Where a servo's lead leaves its aluminium case we need a seal that also takes a tug on the lead.

The case wall is 1.45 mm thick. It has a round-ended window 5.8 mm wide and 2.4 mm high, closed all round; take its centre at the outer face as datum. The lead is a ribbon of three PVC-covered cores side by side, each 1.3 mm in diameter, which can be parted where it passes through. It runs straight out of the wall and may then bend any way. The part is pushed in from outside, and sealant may be added. Conditions: IP67, grease inside, rain and dust outside. 20,000 a year.

Water would creep along the grooves between cores held as one ribbon, so each core gets a hole of its own. The holes are 1.15 mm for 1.3 mm cores, a steady grip, at 1.7 mm pitch, which leaves 0.55 mm of rubber between them. Friction alone would let the cores slide under a tug, so polyurethane sealant bonds each into its hole; only then does the pull reach the barb and not the lead's joints inside the case.

Nitrile stands the grease. It is compression moulded, with three pins on a slide for the holes.

- The neck is as long as the wall is thick and 0.1 mm oversize all round, so the window squeezes it.
- Behind the wall a barb 1 mm long stands 0.4 mm past the window's edge and takes a pull on the lead. A 0.5 mm chamfer lets it push in.
- Outside, a block 6.6 × 3.6 mm stops against the wall and runs on for 5 mm, so the cores don't bend sharply at the metal edge.

The model, in CadQuery:

```python
"""Grommet."""

import cadquery as cq

WALL = 1.45
GROMMET_L, GROMMET_W, GROMMET_H, GROMMET_R = 5, 6.6, 3.6, 0.6
WINDOW_W, WINDOW_H = 5.8, 2.4  # closed all round
CORE_PITCH, CORE_HOLE = 1.7, 1.15  # the ribbon is parted, and each core is gripped in a hole of its own
GROMMET_SQUEEZE, GROMMET_FLANGE, GROMMET_LIP = 0.1, 1, 0.4


def lead_way():
    """The holes that grip the three cores, along x."""
    return (
        cq.Workplane("YZ")
        .rarray(CORE_PITCH, 1, 3, 1)
        .circle(CORE_HOLE / 2)
        .extrude(GROMMET_L, both=True)
    )


body = (
    cq.Workplane("YZ")
    .rect(GROMMET_W, GROMMET_H)
    .extrude(GROMMET_L)
    .edges("|X")
    .fillet(GROMMET_R)
)
# neck, squeezed in the window
neck = (
    cq.Workplane("YZ")
    .slot2D(WINDOW_W + 2 * GROMMET_SQUEEZE, WINDOW_H + 2 * GROMMET_SQUEEZE)
    .extrude(-WALL)
)
# barb, which springs out behind the wall and takes a pull on the lead
barb = (
    cq.Workplane("YZ", origin=(-WALL, 0, 0))
    .slot2D(WINDOW_W + 2 * GROMMET_LIP, WINDOW_H + 2 * GROMMET_LIP)
    .extrude(-GROMMET_FLANGE)
    .faces("<X")
    .edges()
    .chamfer(GROMMET_LIP + GROMMET_SQUEEZE)
)
grommet = body.union(neck).union(barb).cut(lead_way())

result = grommet
```
